We need 5,000 rear shields a year for a servo motor. The datum is the joint face to the housing, with z to the rear and y up. The housing is 101 mm square, with its corners cut back to ±33 mm for the motor's mounting bolts, and the shield must keep to this outline. The housing has a 91 mm bore, four M5 threads at (±45, ±29) and a 4 mm pin at (45.6, -21).

The shield holds a 17 × 40 × 12 ball bearing from z = 0, under 146 N sideways and 301 N rearward. A plate on three M3 screws, on a 48 mm circle, clamps it. An encoder's coupling needs three M3 threads on a 64 mm circle at z = 22. A cover closes the rear at z = 33, with four M4 screws at (±29, ±45) and two 3 mm dowels at ±(46.5, -19.5).

Two sockets stand on top at y = 50.5, x = ±16.7, z = 13, each with four M2.5 screws on a 19.8 mm square. Power leads come from the front, signal leads from the encoder, and both must be held and kept apart. An earth lead ends here. IP64.

So many posts and seats at different heights call for a die casting, in A380, machined only where something mates. The 90.96 mm spigot, with its O-ring groove, and the 40.01 mm bearing seat are turned in one chucking, so they share an axis.

The seat ends in a shoulder at z = 12, which takes the 301 N. The hub's face lies 0.15 mm behind the bearing's, so the plate presses on the ring and not on the casting.

Behind a 3.5 mm web lies the wiring chamber. A 19 × 10 mm window lets the power leads through, and two posts, 55 mm apart, take cable clips, which part power from signals. The rib between them stiffens the hub and, up to its top at z = 13, also stands between the window and the signal leads; above that the clips do the parting. A 10 mm boss takes the earth screw.

The chamber's roof is flat at 43.7 mm, which leaves 6.8 mm under the sockets. Their threads are therefore blind and cannot leak. The M5 screws sit on 9 mm ledges, in grooves that are open to the rear.

The model, in build123d:

```python
"""Rear shield."""

from math import copysign, cos, radians, sin, tan
from build123d import *

AXIS_H = 50.5
CHANNEL, CHANNEL_R, EDGE_R = 33, 8, 1.5             # corner channels for the mounting bolts
GROOVE_FLOOR, GROOVE_WALL, GROOVE_R = 40.6, 23.6, 5  # grooves for the rear screws
SCREW_FAR, SCREW_NEAR = 45, 29
DRAFT, CORE_DRAFT, STOCK, ROOT_R = 1, 2.5, 0.5, 0.6  # die castings
FLANGE = 100
FLANGE_L = 18
SCREW_HOLE = 5.5
WEB_T = 3.5
RIB_T = 3
HOUSING_L = 160
SHIELD_AT = FLANGE_L + HOUSING_L
SPIGOT_D, SPIGOT_L, SPIGOT_BORE, SPIGOT_BEVEL = 90.96, 5, 85.6, 1.3
ORING_ROOT = 88.7
ORING_W = 2
ORING_IN = 2.5
DOWEL_D = 3
PIN_FIT = 0.02
DOWEL_X, DOWEL_Y, DOWEL_IN = 46.5, 19.5, 5
POCKET_FAR = 45.6
POCKET_NEAR = 21
POCKET_D = 4.8
SHIELD_L, LEDGE_T, PAD_STOCK = 33, 9, 0.9
SHIELD_ROOM_D, SHIELD_ROOF, PLATE_IN = 90.4, 43.7, 1
REAR_HUB_D, REAR_HUB_IN, SHOULDER_D = 49, 15, 34
CLAMP_D = 57
CLAMP_NIP = 0.15                                    # the outer ring stands so far proud of its hub
CLAMP_CIRCLE, CLAMP_ANGLES, CLAMP_BOSS_D, CLAMP_BOSS_IN = 48, (0, 120, 240), 6, 11
POST_CIRCLE, POST_D, POST_IN, POST_ANGLES = 64, 7.5, 22, (90, 210, 330)
WINDOW_R, WINDOW_ANGLE, WINDOW_L, WINDOW_W = 35.5, 63, 19, 10
EARTH_R, EARTH_ANGLE, EARTH_BOSS_D, EARTH_IN = 35, -70, 10, 9
CLIP_ANGLES = (30, 150)
CLIP_IN = 17
CLIP_W = 6
PORT_D, PORT_DEPTH = 16, 16
FOOT_THREAD, FOOT_DRILL, POST_THREAD, POST_DRILL = 4.8, 5.8, 7, 9
FRONT_POCKETS = [(POCKET_FAR, POCKET_NEAR, POCKET_D, 8), (POCKET_FAR, -POCKET_NEAR, POCKET_D, 8), (28, 41.4, 4.8, 19),
                 (27.6, -43.2, 5.5, 21), (20.5, -45.7, 4.4, 16)]
REAR_POCKETS = [(23.8, 44.4, 4, 8), (23.6, -44.5, 4, 10), (SCREW_NEAR, SCREW_FAR, 2.9, 8), (SCREW_NEAR, -SCREW_FAR, 2.9, 8)]
COVER_THREAD, COVER_DRILL = 7.6, 8.7
SOCKET_X, SOCKET_AT = 16.7, 191
FOOT_HOLES = 19.8
REAR_BEARING = (17, 40, 12, 24.4)
REAR_SEAT = 40.01
FRONT_SCREWS = [(sx * a, sy * b) for a, b in ((SCREW_FAR, SCREW_NEAR), (SCREW_NEAR, SCREW_FAR))
                for sx, sy in ((1, 1), (-1, 1), (-1, -1), (1, -1))]
REAR_SCREWS, COVER_SCREWS = FRONT_SCREWS[:4], FRONT_SCREWS[4:]
COVER_DOWELS = [(DOWEL_X, -DOWEL_Y), (-DOWEL_X, DOWEL_Y)]
PORTS = [(side * SOCKET_X, SOCKET_AT - SHIELD_AT) for side in (1, -1)]
FOOT_SCREWS = [(x + sx * FOOT_HOLES / 2, z + sz * FOOT_HOLES / 2) for x, z in PORTS for sx in (1, -1) for sz in (1, -1)]
UP = (Align.CENTER, Align.CENTER, Align.MIN)
DOWN = (Align.CENTER, Align.CENTER, Align.MAX)


def polar(radius, angle):
    return radius * cos(radians(angle)), radius * sin(radians(angle))


def lean(height, angle=CORE_DRAFT):
    return height * tan(radians(angle))


def outline(corners, plane=Plane.XY):
    """A sketch through corners (x, y), or (x, y, radius) where they are rounded."""
    with BuildSketch(plane) as sketch:
        with BuildLine():
            Polyline([corner[:2] for corner in corners], close=True)
        make_face()
        for x, y, radius in (corner for corner in corners if len(corner) == 3):
            fillet(sketch.vertices().sort_by_distance((x, y, 0))[0], radius)
    return sketch.sketch


def half_section(corners):
    """A sketch through corners (radius, z), to be revolved."""
    return outline(corners, Plane.XZ)


def fourfold(quarter):
    """The corners of the first quadrant, repeated round the axis."""
    return [(c * x - s * y, s * x + c * y, *rest) for c, s in ((1, 0), (0, 1), (-1, 0), (0, -1)) for x, y, *rest in quarter]


def body_corners(half):
    return fourfold([(half, CHANNEL, EDGE_R), (CHANNEL, CHANNEL, CHANNEL_R), (CHANNEL, half, EDGE_R)])


def grooved_outline(half, plane, grooves):
    """The body's section with a groove behind the head of each of these screws."""
    with BuildSketch(plane) as sketch:
        add(outline(body_corners(half)))
        for x, y in grooves:
            spots = [(GROOVE_FLOOR + 15, GROOVE_WALL + 15), (half, GROOVE_WALL), (GROOVE_FLOOR, CHANNEL)]
            spots = spots if abs(x) > abs(y) else [spot[::-1] for spot in spots]
            middle, *crests = [(copysign(u, x), copysign(v, y), 0) for u, v in spots]
            with Locations(middle):
                RectangleRounded(30, 30, GROOVE_R, mode=Mode.SUBTRACT)
            fillet([sketch.vertices().sort_by_distance(crest)[0] for crest in crests], EDGE_R)
    return sketch.sketch


def drafted(sketch, height, angle=DRAFT):
    """An extrusion along z whose walls lean inward from the sketch."""
    way = (0, 0, 1 if height > 0 else -1)
    with BuildPart() as body:
        extrude(sketch, abs(height), dir=way)
        draft(body.faces() - body.faces().filter_by(Plane.XY), Plane(sketch.face().center(), z_dir=way), angle)
    return body.part


def drilled(drill, depth, thread=0, thread_depth=0):
    """A blind hole down from z = 0 with the drill's point, and its thread at the major diameter."""
    mouth = [(thread / 2, 0), (thread / 2, -thread_depth), (drill / 2, -thread_depth)] if thread else [(drill / 2, 0)]
    with BuildPart() as hole:
        revolve(half_section([(0, 0), *mouth, (drill / 2, -depth), (0, -depth - lean(drill / 2, 20))]), Axis.Z)
    return hole.part


def spigot_corners(face, way):
    """The turned spigot on a shield's face, with its O-ring groove and lead-in, from the root to the tip."""
    r, root = SPIGOT_D / 2, ORING_ROOT / 2
    near, far = ORING_IN - ORING_W / 2, ORING_IN + ORING_W / 2
    steps = [(r, 0), (r, near), (root, near), (root, far), (r, far), (r, SPIGOT_L - 0.4), (r - 0.4, SPIGOT_L)]
    return [(radius, face + way * height) for radius, height in steps]


def window_outline(plane, grow=0):
    """The way for the stator's leads through the rear shield."""
    with BuildSketch(plane) as sketch:
        with PolarLocations(WINDOW_R, 1, WINDOW_ANGLE):
            SlotOverall(WINDOW_L + grow, WINDOW_W + grow, rotation=90)
    return sketch.sketch


def post(diameter, height):
    """A cast post that stands on z = 0, with draft and a rounded root."""
    root = diameter / 2 + lean(height)
    with BuildPart() as body:
        revolve(half_section([(0, -1), (root + 2, -1), (root, 0, ROOT_R), (diameter / 2, height), (0, height)]), Axis.Z)
    return body.part


def port_cores():
    """The ports for the leads as cast, before they are drilled."""
    length = PORT_DEPTH + 1
    with BuildPart() as cores:
        with Locations(*[Location((x, AXIS_H + 2, z), (-90, 0, 0)) for x, z in PORTS]):
            Cone(PORT_D / 2 - 0.3 - lean(length), PORT_D / 2 - 0.3, length, align=DOWN)
    return cores.part


def shield_casting():
    parting = Plane.XY.offset(-STOCK)
    back, floor = SHIELD_L + STOCK, PLATE_IN + WEB_T
    tip, nose, mouth = -SPIGOT_L - STOCK, CLAMP_NIP - STOCK, SPIGOT_BORE / 2 + 0.4
    hub, spigot, pad = REAR_HUB_D / 2, SPIGOT_D / 2 + STOCK, AXIS_H + PAD_STOCK
    with BuildPart() as casting:
        # Body, grooved at its sides, with stock on the socket pad
        with BuildSketch(parting, mode=Mode.PRIVATE) as body:
            add(grooved_outline(AXIS_H, Plane.XY, REAR_SCREWS))
            add(outline([(CHANNEL, CHANNEL), (CHANNEL, pad, EDGE_R), (-CHANNEL, pad, EDGE_R), (-CHANNEL, CHANNEL)]))
        add(drafted(body.sketch, back + STOCK))
        # Screw ledges
        extrude(outline(body_corners(AXIS_H), parting), LEDGE_T + STOCK, taper=DRAFT)
        # Wiring chamber
        with BuildSketch(Plane.XY.offset(back), mode=Mode.PRIVATE) as room:
            with Locations(Rot(0, 0, 90)):
                Circle(SHIELD_ROOM_D / 2)
            split(bisect_by=Plane.ZX.offset(SHIELD_ROOF), keep=Keep.BOTTOM)
            fillet(room.vertices(), 10)
        add(drafted(room.sketch, floor - back, 2), mode=Mode.SUBTRACT)
        fillet(casting.edges().filter_by_position(Axis.Z, floor - 0.01, floor + 0.01), 1.5)
        # Spigot, and the recess for the power leads in front of the web
        revolve(half_section([(0, tip), (spigot, tip), (spigot + lean(SPIGOT_L), -STOCK), (0, -STOCK)]), Axis.Z)
        revolve(half_section([(0, tip), (mouth + SPIGOT_BEVEL, tip), (mouth, tip + SPIGOT_BEVEL), (SPIGOT_BORE / 2, PLATE_IN, 0.8),
                              (CLAMP_D / 2 + 0.4, PLATE_IN, 0.8), (CLAMP_D / 2, nose), (0, nose)]), Axis.Z, mode=Mode.SUBTRACT)
        # Bearing hub
        revolve(half_section([(0, floor - 1), (hub + 3, floor - 1), (hub + 3, floor), (hub + 0.2, floor, 1.5),
                              (hub - 0.4, REAR_HUB_IN, 1.5), (0, REAR_HUB_IN)]), Axis.Z)
        # Two ribs from hub to wall, which also part power from signals
        with BuildSketch(Plane.XY.offset(floor - 1)):
            with PolarLocations(POST_CIRCLE / 2 + 1.5, 2, POST_ANGLES[0]):
                Rectangle(23, RIB_T + 0.5)
        extrude(amount=REAR_HUB_IN - floor - 1, taper=CORE_DRAFT)
        fillet(casting.edges(Select.NEW), ROOT_R)
        # Bosses for the bearing plate's screws
        with Locations(*[(*polar(CLAMP_CIRCLE / 2, a), floor) for a in CLAMP_ANGLES]):
            add(post(CLAMP_BOSS_D, CLAMP_BOSS_IN - floor))
        # Posts for the encoder, the earth lug and two cable clips
        for places, diameter, top in (([polar(POST_CIRCLE / 2, a) for a in POST_ANGLES], POST_D, POST_IN),
                                      ([polar(EARTH_R, EARTH_ANGLE)], EARTH_BOSS_D, EARTH_IN),
                                      ([polar(POST_CIRCLE / 2, a) for a in CLIP_ANGLES], CLIP_W, CLIP_IN)):
            with Locations(*[(x, y, floor) for x, y in places]):
                add(post(diameter, top + STOCK - floor))
        # Cored bearing seat, lead window and screw holes
        seat, shoulder = REAR_SEAT / 2 - 0.3, REAR_BEARING[2] - STOCK
        revolve(half_section([(0, nose), (seat, nose), (seat - 0.7, shoulder), (SHOULDER_D / 2 - 0.7, shoulder),
                              (SHOULDER_D / 2 - 0.4, REAR_HUB_IN), (0, REAR_HUB_IN)]), Axis.Z, mode=Mode.SUBTRACT)
        loft([window_outline(Plane.XY.offset(PLATE_IN), -0.7), window_outline(Plane.XY.offset(floor))], mode=Mode.SUBTRACT)
        with Locations(*[(x, y, -STOCK) for x, y in REAR_SCREWS]):
            Cone(SCREW_HOLE / 2 - 0.8, SCREW_HOLE / 2 - 0.25, LEDGE_T + STOCK, align=UP, mode=Mode.SUBTRACT)
        # Pockets beside the screws and in the corners of both pads
        for pockets, z, turn in ((FRONT_POCKETS, -STOCK, 0), (REAR_POCKETS, back, 180)):
            for x, y, diameter, depth in pockets:
                with Locations((x, y, z), (-x, y, z)):
                    Cone(diameter / 2, diameter / 2 - lean(depth, 2), depth, rotation=(turn, 0, 0), align=UP, mode=Mode.SUBTRACT)
        add(port_cores(), mode=Mode.SUBTRACT)
    return casting.part


out, gap = FLANGE, (CLAMP_D + SPIGOT_BORE) / 4
seat, shoulder = REAR_SEAT / 2, REAR_BEARING[2]
with BuildPart() as shield:
    add(shield_casting())
    # Joint face, spigot and hub face
    revolve(half_section([(out, 0), *spigot_corners(0, -1), (gap, -SPIGOT_L), (gap, CLAMP_NIP), (0, CLAMP_NIP),
                          (0, -10), (out, -10)]), Axis.Z, mode=Mode.SUBTRACT)
    # Bearing seat, and the threads for its plate
    revolve(half_section([(0, CLAMP_NIP), (seat + 0.5, CLAMP_NIP), (seat, CLAMP_NIP + 0.5), (seat, shoulder),
                          (SHOULDER_D / 2, shoulder), (SHOULDER_D / 2, POST_IN), (0, POST_IN)]), Axis.Z, mode=Mode.SUBTRACT)
    with Locations(*[polar(CLAMP_CIRCLE / 2, a) for a in CLAMP_ANGLES]):
        add(drilled(2.5, POST_DRILL, 3, POST_THREAD), rotation=(180, 0, 0), mode=Mode.SUBTRACT)
    # Cover face and socket pad
    split(bisect_by=Plane.XY.offset(SHIELD_L), keep=Keep.BOTTOM)
    split(bisect_by=Plane.ZX.offset(AXIS_H), keep=Keep.BOTTOM)
    with Locations(*[(x, y, 0) for x, y in REAR_SCREWS]):
        Cylinder(SCREW_HOLE / 2, LEDGE_T, align=UP, mode=Mode.SUBTRACT)
    # Threads and dowel holes for the cover
    with Locations(*[(x, y, SHIELD_L) for x, y in COVER_SCREWS]):
        add(drilled(3.3, COVER_DRILL, 4, COVER_THREAD), mode=Mode.SUBTRACT)
    with Locations(*[(x, y, SHIELD_L) for x, y in COVER_DOWELS]):
        add(drilled(DOWEL_D - 0.2, DOWEL_IN + 1, DOWEL_D - PIN_FIT, DOWEL_IN), mode=Mode.SUBTRACT)
    # Faced and tapped posts and earth boss
    with Locations(*[(*polar(POST_CIRCLE / 2, a), top) for angles, top in ((POST_ANGLES, POST_IN), (CLIP_ANGLES, CLIP_IN)) for a in angles]):
        Cylinder(POST_D / 2 + 1, 1, align=UP, mode=Mode.SUBTRACT)
        add(drilled(2.5, POST_DRILL, 3, POST_THREAD), mode=Mode.SUBTRACT)
    with Locations((*polar(EARTH_R, EARTH_ANGLE), EARTH_IN)):
        Cylinder(EARTH_BOSS_D / 2 + 1, 1, align=UP, mode=Mode.SUBTRACT)
        Cylinder(2, EARTH_IN, align=DOWN, mode=Mode.SUBTRACT)
    # Ports and threads for the sockets
    with Locations(*[Location((x, AXIS_H, z), (-90, 0, 0)) for x, z in PORTS]):
        Cylinder(PORT_D / 2, PORT_DEPTH, align=DOWN, mode=Mode.SUBTRACT)
    with Locations(*[Location((x, AXIS_H, z), (-90, 0, 0)) for x, z in FOOT_SCREWS]):
        add(drilled(2.05, FOOT_DRILL, 2.5, FOOT_THREAD), mode=Mode.SUBTRACT)

result = shield.part
```
